Telescopic spring struts help to carry a robot's arm. In each, a plunger slides in a guide tube with a coil spring round both. This part closes the tube's mouth, guides the plunger and keeps the strut together when it is off the robot. Datum: the tube's end face.

- Tube: 43 mm outside, threaded M33 × 1.5 inside for 27 mm, then a 25 mm bore.
- Plunger: 16 mm rod with a 24.6 mm head inside the tube. Stroke in use is about 111 mm.
- A bought bronze bush, 16 × 22 × 30 mm, carries the rod.
- The spring's bore is 46 mm; it must pass over this part.
- With the strut unpinned, the spring pulls the head against this part with up to 1.7 kN.
- The strut must come apart for a new bush.
- 100 a year.

With the strut off the robot, this ring is all that holds back a compressed spring. I make it of C45 steel, turned in one piece with its M33 × 1.5 thread.

The 22 mm bore takes the bush and is smaller than the plunger's 24.6 mm head. The head therefore lands on the steel end face: 1,700 N over 95 mm² is 18 MPa.

The threaded part reaches 26 mm into the tube, and a 7 mm collar stands outside. Together they make 33 mm, enough to back the whole 30 mm bush, which sits flush with the collar. The collar stops the gland on the tube's end. At 42 mm it is slimmer than the tube, so the spring slides over both. Two 4 mm holes in the end face take a pin spanner.

With a dry thread, the gland could work loose on the robot and let the spring fly when the strut is unpinned. I therefore fit it with low-strength thread lock on the two turns next to the collar, which the spanner can still break. For a new bush, the spring is let out in a press and taken off before the gland is unscrewed. The gland goes back with clean threads and fresh thread lock.

CAD program (OpenSCAD, mm):

```openscad
// Spring gland. Carries the bush and stops the plunger's head, so that a strut keeps its spring when it is unpinned.

$fn = 96;

POINT = tan(20) / 2;  // height of a drill's point for each mm of its diameter
SPRING_BORE = 46;
GLAND_THREAD = 33;
GLAND_L = 26;
GLAND_COLLAR = 7;
BUSH = [16, 22, 30];

eps = 0.01;

// A drilled hole that goes down from the origin
module hole(d, depth) {
    rotate_extrude()
        polygon([
            [0, eps],
            [d / 2, eps],
            [d / 2, -depth],
            [0, -depth - POINT * d]
        ]);
}

module body() {
    bore_r = BUSH[1] / 2;
    thread_r = GLAND_THREAD / 2;
    root_r = (GLAND_THREAD - 2.3) / 2;
    collar_r = (SPRING_BORE - 4) / 2;

    rotate_extrude()
        polygon([
            [bore_r, -GLAND_L],
            [thread_r - 1, -GLAND_L],
            [thread_r, -GLAND_L + 1],
            [thread_r, -4],
            [root_r, -4],
            [root_r, 0],
            [collar_r, 0],
            [collar_r, GLAND_COLLAR - 2],
            [collar_r - 2, GLAND_COLLAR],
            [bore_r + 0.5, GLAND_COLLAR],
            [bore_r, GLAND_COLLAR - 0.5]
        ]);
}

// Low-strength thread lock on the two turns next to the collar keeps it from working loose.
difference() {
    body();
    for (angle = [20, 200])  // for a pin spanner
        rotate([0, 0, angle])
            translate([31 / 2, 0, GLAND_COLLAR])
                hole(4, 4);
}
```
